Background: a removable water valve meets each pipe through one of these, which stays on the pipe. Take x from the joint's flat face, toward the pipe.

- Pipe: 50 mm PVC, solvent cemented. ISO 727 asks for a socket of 50.1 to 50.3 mm, at least 31 mm deep.
- Valve: a flat face at x = 0, with a 45 x 3 O-ring standing out of a groove 43.2 to 50.4 mm across. Its waterway is 38.5 mm.
- Nut: 82.6 mm inside, with a 2 mm corner fillet. Its lip bears at x = 5.5, and has a 66.6 mm hole with a 1.2 mm chamfer. Undone, it slides back over the connector.
- Pull on the flange: 3.7 kN at 10 bar.
- Length at most 42 mm.
- The maker's cores need half a degree of draft.
- 200,000 a year.

The socket decides the process. Half a degree of draft over 31 mm changes the diameter by 0.54 mm, while the standard allows 0.2. So the connector is moulded in PVC-U in one straight pull, and the socket is then bored parallel, 50.2 mm across and 31.2 mm deep.

A 2.8 mm stop ring carries the pipe's end and narrows to the 38.5 mm waterway. That makes 34 mm in all.

The flange is 80.6 mm across and 5.5 mm thick, and covers the O-ring with a plain face. Its back edge is chamfered to clear the nut's corner fillet. The nut's pull bends it about the socket, so the root has a 1.2 mm radius, which the chamfer on the nut's lip clears.

Eight low ribs reach 65.8 mm across. They centre the socket in the lip's hole and still let the nut slide back.

The part in FreeCAD (millimetres):

```python
"""End connector."""

from math import radians, sqrt, tan

import FreeCAD as App
import Part
from FreeCAD import Vector

DRAFT = 1
CORE_DRAFT = 0.6
PORT_R = 19.25
SOCKET_R, SOCKET_DEEP, SOCKET_CHAMFER = 25.1, 31.2, 0.6  # ISO 727 solvent socket for 50 mm pipe: 50.1 to 50.3, at least 31 deep
CONNECTOR_LONG, CONNECTOR_R, CONNECTOR_EDGE = 34, 31.7, 1
FLANGE_R, FLANGE = 40.3, 5.5
FLANGE_ROOT = 1.2  # radius from socket and ribs into the flange; the nut's lip is chamfered to clear it
SOCKET_RIBS = 8
SOCKET_RIB = 4
SOCKET_RIB_R = 32.9
SOCKET_RIB_END = 21.7
STOP_X = CONNECTOR_LONG - SOCKET_DEEP


def slope(run, angle=DRAFT):
    return run * tan(radians(angle))


def turned(points):
    profile = Part.makePolygon([Vector(x, r, 0) for x, r in points + points[:1]])
    return Part.Face(profile).revolve(Vector(0, 0, 0), Vector(1, 0, 0), 360)


def circles(shape, radius):
    return [
        e for e in shape.Edges
        if isinstance(e.Curve, Part.Circle) and abs(e.Curve.Radius - radius) < 0.001
    ]


back_r, root = FLANGE_R - CONNECTOR_EDGE, (FLANGE, CONNECTOR_R + slope(CONNECTOR_LONG - FLANGE, CORE_DRAFT))
flange = turned([
    (0, PORT_R + slope(STOP_X)),
    (0, FLANGE_R),
    (FLANGE - CONNECTOR_EDGE, FLANGE_R - slope(FLANGE, CORE_DRAFT)),
    (FLANGE, back_r),
    (FLANGE, SOCKET_R),
    (STOP_X, SOCKET_R),
    (STOP_X, PORT_R),
])


# the ribs centre the socket in the nut's lip
def rib_section(x, inset):
    """Square with rounded corners, drawn in by inset on every side."""
    half = SOCKET_RIB / 2 - inset
    flat = SOCKET_RIB / 2 - 0.6
    middle = flat + (half - flat) / sqrt(2)
    edges = []
    for c, s in ((1, 0), (0, 1), (-1, 0), (0, -1)):
        start, end, mid, corner_end = [
            Vector(x, SOCKET_RIB_R - SOCKET_RIB / 2 + u * c - v * s, u * s + v * c)
            for u, v in ((half, -flat), (half, flat), (middle, middle), (flat, half))
        ]
        edges.append(Part.LineSegment(start, end).toShape())
        edges.append(Part.Arc(end, mid, corner_end).toShape())
    return Part.Wire(edges)


rib = Part.makeLoft(
    [rib_section(FLANGE, 0), rib_section(SOCKET_RIB_END, slope(SOCKET_RIB_END - FLANGE, CORE_DRAFT))],
    True,  # solid
    True,  # ruled
)
ribs = [
    rib.rotated(Vector(0, 0, 0), Vector(1, 0, 0), i * 360 / SOCKET_RIBS)
    for i in range(SOCKET_RIBS)
]
connector = flange.multiFuse(ribs)
connector = connector.makeFillet(FLANGE_ROOT, [
    e for e in connector.Edges
    if abs(e.CenterOfMass.x - FLANGE) < 0.001 and e.Length < SOCKET_RIB
])

socket = turned([
    (STOP_X, SOCKET_R),
    (STOP_X, back_r),
    (FLANGE, back_r),
    root,
    (CONNECTOR_LONG, CONNECTOR_R),
    (CONNECTOR_LONG, SOCKET_R + SOCKET_CHAMFER),
    (CONNECTOR_LONG - SOCKET_CHAMFER, SOCKET_R),
])
socket = socket.makeFillet(FLANGE_ROOT, circles(socket, root[1]))
socket = socket.makeFillet(CONNECTOR_EDGE, circles(socket, CONNECTOR_R))

result = connector.fuse(socket).removeSplitter()
Part.show(result)
```
